Between a robot's lower and upper arm sits a housing that holds two drives and a cable junction. Take the origin on the elbow axis, x forward, y left, z up. The elbow reducer's 113 mm case enters from the right, with its flange at y = −70 and twelve M5 on a 123 mm circle; its motor seats at y = −10 with a 70 mm pilot and M6 on 90. The roll reducer's 110 mm hub seats at x = 70, z = 200, with twelve M5 on 100. A 9 mm belt at x = 15 joins it to a motor at y = −102, z = 237, whose 51 mm pulley enters from behind. That motor sits on a slotted plate, by which the belt is tensioned; the plate takes four M5 from behind, at y = −119 and −84, z = 141 and 273. A 28 mm stop sleeve on the lower arm, 96 mm below the axis at y = −72 to −48, must be met just past −110° and +80°. Peak torques are 520 N m at the elbow and 65 N m in roll. Make 500 a year, for use among spatter.

The shoulder joint lifts this piece, so it is aluminium A356. Sand casting gives one stiff body with both reducer seats at this volume without a die.

The upper part is a box 72 mm deep in x, open to the back. It serves as belt case and junction box in one, so belt, screws and plugs are reached through a single mouth. Its walls are about 7 to 10 mm, but only 6 mm where the gate is milled off the left side, and 5 to 7 mm under the two M32 cable fittings. The roll reducer's screws enter from inside the box, with 8 mm of metal under their heads. A short rear wall carries the roll motor and has a 53 mm window for the 51 mm pulley.

At the elbow, 520 N m puts 520 / 0.0615 / 12 = 0.7 kN of shear on each M5, whose thread is 14 mm deep. Two cast dogs, reaching 102 mm forward and 95 mm back, meet the stop sleeve at either end of travel. The milling is done from four sides, and one gauge hole is reamed from above.

CAD program (build123d, mm):

```python
"""Elbow housing."""

import math
from functools import cache
from typing import NamedTuple
from build123d import *

FRONT, LEFT, UP = Vector(1, 0, 0), Vector(0, 1, 0), Vector(0, 0, 1)
BACK, RIGHT, DOWN = -FRONT, -LEFT, -UP


class Bore(NamedTuple):
    """Coaxial steps (diameter, depth under the point[, lead-in[, its angle]]); a depth of 0 is a spot face, and a step with a lead-in is a fit."""
    out: Vector
    point: tuple
    steps: list
    lift: float = 6  # how far above the point the cut begins


class Pad(NamedTuple):
    """A milled face at a level along its axis, inside corners (u, v, radius)."""
    out: Vector
    level: float
    corners: list
    lift: float = 6


class Holes(NamedTuple):
    """Like holes: "clear", "tap" or "ream". sink is a counterbore (diameter, height) above the points."""
    out: Vector
    points: list
    kind: str
    d: float
    depth: float
    sink: tuple = None
    fine: float = None

    @property
    def pitch(self):
        return self.fine or PITCH[self.d]

    @property
    def core(self):
        """Diameter and depth of the tap drill."""
        return round(self.d - self.pitch + 0.01, 1), self.depth + 3 * self.pitch

    def seats(self, grip=0):
        """Where the screws' heads bear, over a piece that is grip thick."""
        return [facing(self.out, Vector(p) + self.out * grip).location for p in self.points]


class Reducer(NamedTuple):
    """A bought gear unit. Its hub's face is z = 0, and the case stands above it."""
    length: float
    case_d: float
    flange_d: float
    flange_z: tuple
    case_screw: int
    case_spots: list
    hub_d: float
    hub_screw: int
    hub_spots: list
    dowel_spot: tuple
    input_d: float
    bore: float
    ratio: float
    grease_spot: tuple = None  # the way through the carrier, by which old grease leaves


class Frame(NamedTuple):
    """A servo motor's frame size. The flange's face is z = 0, and the shaft points up."""
    side: float
    flange: float
    pilot_d: float
    pilot_h: float
    screw: int
    circle: float
    shaft_d: float
    shaft_l: float
    key: float
    end_screw: int
    brake_l: float
    encoder_l: float
    encoder_d: float
    socket_h: float

    @property
    def spots(self):
        return ring(self.circle, 4, 45)


def polar(r, angle):
    return r * math.cos(math.radians(angle)), r * math.sin(math.radians(angle))


def ring(d, count, first=0):
    return [polar(d / 2, first + 360 * k / count) for k in range(count)]


def oblong(u0, u1, v0, v1, r):
    return [(u0, v0, r), (u1, v0, r), (u1, v1, r), (u0, v1, r)]


def facing(out, point, across=None):
    return Plane(point, x_dir=across or (LEFT if abs(out.X) > 0.5 else FRONT), z_dir=out)


def on(plane, z, spots):
    return [plane.from_local_coords((u, v, z)) for u, v in spots]


ROLL_Z = 200
DRAFT = 1.5
STOCK = 3  # on cast faces that are machined
LEAD = 0.5  # lead-in of seats and spigots
SEAL_LEAD, RING_LEAD = (LEAD, 30), (1, 30)  # width and angle where a lip seal is pressed in, and where an O-ring that stands 0.5 proud enters
PITCH = {3: 0.5, 4: 0.7, 5: 0.8, 6: 1, 8: 1.25, 10: 1.5, 12: 1.75, 16: 2}
CLEAR = {3: 3.4, 4: 4.5, 5: 5.5, 6: 6.6, 8: 9, 10: 11, 12: 13.5, 16: 18}
DOWEL_D, DOWEL_L = 6, 14
PLUG_D, PLUG_PITCH, PLUG_L = 10, 1, 8  # DIN 906 grease plugs
ELBOW_UNIT = Reducer(57, 113, 133, (20, 38), 5, ring(123, 12, 15), 94, 10, ring(64, 6, 0), polar(36, 30), 30, 0, 126)
ROLL_UNIT = Reducer(63, 118, 142, (48, 60), 5, ring(132, 12, 15), 110, 5, ring(100, 12, 15), (50, 0), 70, 54, 30)
MEDIUM = Frame(80, 8, 70, 3, 6, 90, 14, 35, 5, 5, 34, 30, 72, 12)
ELBOW_DOGS, ELBOW_DOG_Y, ELBOW_DOG_H = [(FRONT, 102, -3), (BACK, 95, 49)], (-64, -36), 27
ELBOW_R = 74
ELBOW_SEAM_Y = -70
ELBOW_OUTLINE = [(-67, 10, 13), (-13, 10, 13), (-13, 46, 6), (154, 46, 18), (158, 108, 10), (198, 120, 22), (198, 194, 22),
                 (112, 206, 30), (72, 284, 40), (-138, 282, 26), (-144, 132, 18), (-67, 132, 6)]
ELBOW_X = (-2, 70)
ROLL_R, ROLL_SEAM_X = 92, 128
ROLL_MOTOR = polar(108.6, 160)  # y, z from the roll axis, for a belt of 425
ELBOW_AT = facing(LEFT, (0, -108, 0))  # elbow
ROLL_ON_ELBOW = facing(FRONT, (ELBOW_X[1], 0, ROLL_Z))
ELBOW_MOTOR_AT = facing(RIGHT, (0, -10, 0), DOWN)


def rounded(corners, plane=Plane.XY):
    """A polygon of corners (u, v[, radius]); a negative radius is a chamfer."""
    points, edges, ends = [Vector(c[0], c[1]) for c in corners], [], []
    for k, corner in enumerate(corners):
        here, r = points[k], corner[2] if len(corner) > 2 else 0
        a, b = (points[k - 1] - here).normalized(), (points[(k + 1) % len(points)] - here).normalized()
        half = math.radians(a.get_angle(b)) / 2
        back = r / math.tan(half) if r > 0 else -r
        ends.append((here + a * back, here + b * back))
        if r < 0:
            edges.append(Edge.make_line(*ends[k]))
        elif r:
            middle = here + (a + b).normalized() * (r / math.sin(half) - r)
            edges.append(Edge.make_three_point_arc(ends[k][0], middle, ends[k][1]))
        edges.append(k)
    edges = [Edge.make_line(ends[e][1], ends[(e + 1) % len(ends)][0]) if isinstance(e, int) else e for e in edges]
    face = Face(Wire(edges))
    return plane * (face if face.normal_at().Z > 0 else -face)


def level(out, at):
    """The plane square to an axis, with the other two axes in the order x, y, z."""
    return Plane.YZ.offset(at) if out.X else Plane.XZ.offset(-at) if out.Y else Plane.XY.offset(at)


def turned(profile, plane=Plane.XY, mode=Mode.ADD):
    """Revolves corners (radius, z[, fillet]) about the plane's z."""
    half = Plane(plane.origin, x_dir=plane.x_dir, z_dir=-plane.y_dir)
    return revolve(rounded(profile, half), Axis(plane.origin, plane.z_dir), mode=mode)


def drafted(sketch, way, ahead, behind=0, edges=(0, 0)):
    """A pattern's block: the sketch is its parting, and it tapers both ways to ends with rounded edges."""
    with BuildPart() as block:
        for direction, height, edge in ((way, ahead, edges[0]), (-way, behind, edges[1]))[:2 if behind else 1]:
            with BuildPart() as half:
                extrude(sketch, height, dir=direction)
                sides = half.faces().filter_by(lambda f: abs(f.normal_at().dot(direction)) < 0.5)
                draft(sides, Plane(sketch.center(), z_dir=direction), DRAFT)
                if edge:
                    fillet(half.faces().sort_by(Axis((0, 0, 0), direction))[-1].edges(), edge)
    return block.part


def ridged(solid, pull, *ridges):
    """Trims the ends that stand square to the parting, so that they fall away from it. ridges: (way out, level along that axis)."""
    fall = 200 * math.tan(math.radians(DRAFT))
    with BuildPart() as trimmed:
        add(solid)
        for out, at in ridges:
            roof = [(0, 0), (200, -fall), (200, 80), (-200, 80), (-200, -fall)]
            extrude(rounded(roof, Plane(level(out, at).origin, pull, pull.cross(out))), 720, both=True, mode=Mode.SUBTRACT)
    return trimmed.part


def blend(part, solid, radius):
    """Adds a solid to a casting, with a fillet where they meet."""
    add(solid)
    fillet(part.edges(Select.NEW), radius)


def lead_length(width, angle=45):
    return round(width / math.tan(math.radians(angle)), 2)


def cutter(cut):
    """The half section (radius, z) of what a Bore or one of Holes takes away."""
    if isinstance(cut, Bore):
        profile, top = [(0, cut.lift)], cut.lift
        for d, depth, *lead in cut.steps:
            profile += [(d / 2 + lead[0], top), (d / 2, top - lead_length(*lead))] if any(lead) else [(d / 2, top)]
            profile.append((d / 2, top := -depth))
        return profile + [(0, top)]
    profile = [(0, cut.sink[1]), (cut.sink[0] / 2, cut.sink[1]), (cut.sink[0] / 2, 0)] if cut.sink else [(0, 0)]
    profile += [(cut.d / 2, 0), (cut.d / 2, -cut.depth)]
    d, depth = {"tap": lambda: cut.core, "ream": lambda: (cut.d - 0.2, cut.depth + 0.5), "clear": lambda: (cut.d, cut.depth)}[cut.kind]()
    if cut.kind != "clear":
        profile += [(d / 2, -cut.depth), (d / 2, -depth)]
    return profile + [(0, -depth - 0.3 * d)]


def machine(*cuts):
    """Cuts pads and bores, and then all holes, into the part that is being built."""
    drills = []
    for cut in cuts:
        if isinstance(cut, Pad):
            extrude(rounded(cut.corners, level(cut.out, cut.level)), cut.lift, dir=cut.out, mode=Mode.SUBTRACT)
        elif isinstance(cut, Bore):
            turned(cutter(cut), facing(cut.out, cut.point), Mode.SUBTRACT)
        else:
            drill = turned(cutter(cut), mode=Mode.PRIVATE)
            drills += [seat * drill for seat in cut.seats()]
    add(drills, mode=Mode.SUBTRACT)


def motor_threads(plane, frame, depth):
    return Holes(-plane.z_dir, on(plane, 0, frame.spots), "tap", frame.screw, depth)


def case_threads(plane, unit, depth):
    return Holes(-plane.z_dir, on(plane, unit.flange_z[1], unit.case_spots), "tap", unit.case_screw, depth)


def hub_holes(plane, unit, grip, sink=None):
    return Holes(-plane.z_dir, on(plane, -grip, unit.hub_spots), "clear", CLEAR[unit.hub_screw], grip + 1, sink)


def dowel_hole(plane, unit):
    return Holes(plane.z_dir, on(plane, 0, [unit.dowel_spot]), "ream", DOWEL_D, DOWEL_L / 2)


def grease_port(out, point, length):
    """A plug's spot-faced thread, and the drilling that leads on from it."""
    return Holes(out, [point], "tap", PLUG_D, PLUG_L + 2, (16, 14), PLUG_PITCH), Holes(out, [point], "clear", 6.6, length)


def zero_mark(out, point):
    """Each joint has one on either side. They line up in the reference pose, where a two-pin gauge goes in and the encoder is zeroed.."""
    return Holes(out, [point], "ream", 4, 4)


ELBOW_CASE_THREADS = case_threads(ELBOW_AT, ELBOW_UNIT, 14)
ELBOW_MOTOR_THREADS = motor_threads(ELBOW_MOTOR_AT, MEDIUM, 14)
ROLL_HUB_HOLES = hub_holes(ROLL_ON_ELBOW, ROLL_UNIT, 8, (10, 8))
BACK_THREADS = Holes(BACK, [(ELBOW_X[0], y, z) for y, z in ((-44, 92), (50, 92), (144, 92), (189, 156), (112, 196), (50, 274), (-44, 274))], "tap", 5, 10)
ROLL_PLATE_THREADS = Holes(BACK, [(ELBOW_X[0], y, z) for y in (-119, -84) for z in (141, 273)], "tap", 5, 10)
CONDUIT_GLAND = Holes(RIGHT, [(28, -64, 104)], "tap", 32, 12, (50, 8), 1.5)
ELBOW_GLAND = Holes(LEFT, [(34, 153, 81)], "tap", 32, 12, (42, 8), 1.5)
ELBOW_CLIP = Holes(BACK, [(52, 24, 108)], "tap", 5, 10)
ELBOW_PORT = grease_port(BACK, (-ELBOW_R, -38, 0), 36)
ELBOW_MARKS = [zero_mark(FRONT, (ELBOW_R + 3, -24, 0)), zero_mark(UP, (100, 0, ROLL_Z + ROLL_R + 1))]
ELBOW_MOUTH = [(-50, 100, 8), (140, 100, 8), (143, 120, 16), (181, 132, 8), (181, 178, 8), (101, 188, 40), (61, 266, 24), (-57, 265, 8), (-57, 150, 20)]
ELBOW_CUTS = {
    "back face": Pad(BACK, ELBOW_X[0], oblong(-160, 215, 82, 305, 10)),
    "pulley window": Bore(BACK, (ELBOW_X[0], ROLL_MOTOR[0], ROLL_Z + ROLL_MOTOR[1]), [(53, 11)], 1),
    "cover threads": BACK_THREADS,
    "motor plate threads": ROLL_PLATE_THREADS,
    "roll unit screws": ROLL_HUB_HOLES,
    "clip thread": ELBOW_CLIP,
    "fill plug": ELBOW_PORT[0],
    "fill way": ELBOW_PORT[1],
    "roll unit seat": Bore(FRONT, (ROLL_SEAM_X, 0, ROLL_Z), [(196, 0), (173, 20), (160, 55), (ROLL_UNIT.hub_d, 58, LEAD), (86, 74)]),
    "roll unit dowel": dowel_hole(ROLL_ON_ELBOW, ROLL_UNIT),
    "case seat": Bore(RIGHT, (0, ELBOW_SEAM_Y, 0), [(160, 0), (ELBOW_UNIT.case_d, 20, *RING_LEAD), (92, 36)]),
    "case threads": ELBOW_CASE_THREADS,
    "conduit gland": CONDUIT_GLAND,
    "motor face": Pad(LEFT, ELBOW_MOTOR_AT.origin.Y, oblong(-100, 100, -100, 43, 20)),
    "motor seat": Bore(LEFT, ELBOW_MOTOR_AT.origin, [(MEDIUM.pilot_d, 6, 0), (45, 17, *SEAL_LEAD), (36, 28)]),
    "motor threads": ELBOW_MOTOR_THREADS,
    "gate face": Pad(LEFT, 195, oblong(-20, 90, 110, 204, 10)),
    "motor gland": ELBOW_GLAND,
}


@cache
def elbow_outside():
    with BuildPart() as elbow:
        add(drafted(rounded(ELBOW_OUTLINE, Plane.YZ), FRONT, ELBOW_X[1], STOCK - ELBOW_X[0], (10, 0)))
        turned([(0, 0), (ROLL_R + 3, 0), (ROLL_R, ROLL_SEAM_X + STOCK), (0, ROLL_SEAM_X + STOCK)], facing(FRONT, (0, 0, ROLL_Z), UP))
        fillet(elbow.edges(Select.NEW), 6)
        drum = turned([(0, 4), (ELBOW_R + 3, 4, -8), (ELBOW_R + 3, 78), (0, 78)], facing(RIGHT, (0, 0, 0), UP), Mode.PRIVATE)
        add(ridged(drum, FRONT, (LEFT, ELBOW_MOTOR_AT.origin.Y + 4), (RIGHT, ELBOW_SEAM_Y - 4)))
        for side, reach, z in ELBOW_DOGS:
            blend(elbow, drafted(rounded(oblong(*ELBOW_DOG_Y, z, z + ELBOW_DOG_H, 6), Plane.YZ), side, reach, edges=(2, 0)), 3)
    return elbow.part


@cache
def elbow_room():
    """Belt case and junction box in one, open to the back but for the roll motor's wall."""
    inside = [(-57, 84, 6), (-4, 84, 6), (-2, 55, 6), (145, 55, 10), (149, 115, 16), (189, 127, 14), (189, 186, 14),
              (106, 198, 36), (66, 275, 32), (-129, 273, 18), (-135, 141, 10), (-57, 141, 12)]
    with BuildPart() as room:
        extrude(rounded(inside, Plane.YZ.offset(14)), 48)
        fillet(room.faces().sort_by(Axis.X)[-1].edges(), 4)
        extrude(rounded(ELBOW_MOUTH, Plane.YZ.offset(-15)), 30)
        extrude(rounded([(-131, 151, 10), (-40, 151, 4), (-40, 264, 4), (-129, 266, 22)], Plane.YZ.offset(6)), 9)
        turned([(0, 58), (66, 58), (72, 64), (0, 64)], facing(FRONT, (0, 0, ROLL_Z)), Mode.SUBTRACT)
        turned([(0, -14), (22, -14), (20, 0), (0, 0)], facing(BACK, ELBOW_CLIP.points[0]), Mode.SUBTRACT)
    return room.part


with BuildPart() as elbow:
    add(elbow_outside())
    add(elbow_room(), mode=Mode.SUBTRACT)
    machine(*ELBOW_CUTS.values(), *ELBOW_MARKS)

result = elbow.part
```
